Close the top of a battery housing that goes to 40 m and must bear 6 bar from outside. Datum: the tube's end face.

The aluminium tube is 62 mm outside with a 55 mm bore. Its mouth is 56.6 mm wide for 6.8 mm, then tapers to the bore by 9 mm. Three 3.4 mm holes pass its wall 4.5 mm from the end, at 60°, 180° and 300°. All angles count anticlockwise, looking out from inside the tube. Inside, a foam ring, 36 to 54 mm across, lies on the battery with its top 21 mm below the end face; press it lightly.

An M10 relief valve with a 12 mm thread and a 16 mm hexagon goes in here. A support frame holds the housing by an M5 screw, pointing at the axis from 270°, 5 mm outside the end face. The cap comes out for service, often stuck by salt. Five are wanted each year.

Outside pressure pushes the cap inward with 0.6 × π/4 × 55² = 1.4 kN, so a flange on the tube's end carries it and the screws only locate. It is turned from 6061-T6 and anodised like the tube.

The 10 mm flange is 62 mm across and thick enough for the M5 side thread. A 54.9 mm spigot carries two grooves for 50 x 3 mm O-rings. Their floor is 50.2 mm across, which squeezes the cord to 2.4 mm, a fifth. Both lie deeper than the three M3 screws, so the screw holes stay on the wet side.

The spigot is 22 mm long and presses the foam by 1 mm. A 42 mm hollow in its end saves mass. The M10 port is central, with a through hole for the valve.

Two 3 mm slots under the tube's edge take a blade, to lever out a stuck cap.

The part in OpenSCAD (millimetres):

```openscad
// Blind cap. Closes the battery pod's top; its one port takes the relief valve. Drawn upside down: z = 0 is the tube's end face, and +Z points into the tube.

$fn = 96;

POD_D = 62;
CAP_D = 54.9;
CAP_FLANGE = 10;
CAP_SPIGOT = 22;
CAP_HOLLOW = 42;
CAP_FLOOR = 12;
POD_MOUTH = 56.6;  // wider than the O-rings, so that they pass the screw holes uncut
MOUTH_L = 6.8;
PORT_THREAD = 12;
PRY_W = 3;  // two slots under the tube's end take a blade, to lever a cap out
PRY_DEPTH = 2.5;
GROOVE_D = 50.2;
GROOVE_W = 4.1;
GROOVES = [11, 17.3];  // grooves' middles from the flange
CAP_SCREW = 4.5;
CAP_SCREW_ANGLES = [60, 180, 300];
PITCH = [[3, 0.5], [4, 0.7], [5, 0.8], [6, 1], [8, 1.25], [10, 1.5], [16, 1]];
CORE = [[3, 2.5], [4, 3.3], [5, 4.2], [6, 5], [8, 6.8], [10, 8.5], [16, 15]];
eps = 0.01;


// A hole down from z = 0.
module drill(d, depth) {
    translate([0, 0, -depth])
        cylinder(d = d, h = depth + eps);
}

// A blind thread, with the tap drill's hole below it.
module tap(m, depth) {
    drill(m, depth);
    drill(lookup(m, CORE), depth + 2.5 * lookup(m, PITCH));
}

// The half section of a turned piece, from [diameter, z] pairs.
module contour(points) {
    polygon([for (p = points) [p[0] / 2, p[1]]]);
}

// The half section of a ring or of a groove.
module band(outer, inner, z, height) {
    translate([inner / 2, z])
        square([(outer - inner) / 2, height]);
}

// The flange lies below z = 0, the spigot above; the screws sit outside the O-rings.
module cap_blank(flange, spigot) {
    collar = POD_MOUTH - 0.2;
    difference() {
        rotate_extrude()
            difference() {
                contour([
                    [0, -flange], [POD_D - 2, -flange], [POD_D, 1 - flange], [POD_D, 0],
                    [collar, 0], [collar, MOUTH_L - 0.2], [CAP_D, MOUTH_L + 0.6],
                    [CAP_D, spigot - 1], [CAP_D - 0.6, spigot], [0, spigot]
                ]);
                for (z = GROOVES)
                    band(POD_D, GROOVE_D, z - GROOVE_W / 2, GROOVE_W);
            }
        for (a = CAP_SCREW_ANGLES)
            rotate([0, 0, a])
                translate([collar / 2, 0, CAP_SCREW])
                    rotate([0, 90, 0])
                        tap(3, 6);
        for (x = [-POD_D / 2, POD_D / 2])
            translate([x - PRY_DEPTH, -POD_D / 2, -PRY_W])
                cube([2 * PRY_DEPTH, POD_D, PRY_W + eps]);
    }
}

difference() {
    cap_blank(CAP_FLANGE, CAP_SPIGOT);
    translate([0, 0, CAP_SPIGOT])
        drill(CAP_HOLLOW, CAP_SPIGOT - CAP_FLOOR);
    translate([0, 0, -CAP_FLANGE])
        rotate([180, 0, 0]) {
            drill(10, PORT_THREAD + 2);
            drill(lookup(10, CORE), CAP_FLANGE + CAP_FLOOR + eps);
        }
    translate([0, -POD_D / 2, -CAP_FLANGE / 2])
        rotate([90, 0, 0])
            tap(5, 9);
}
```
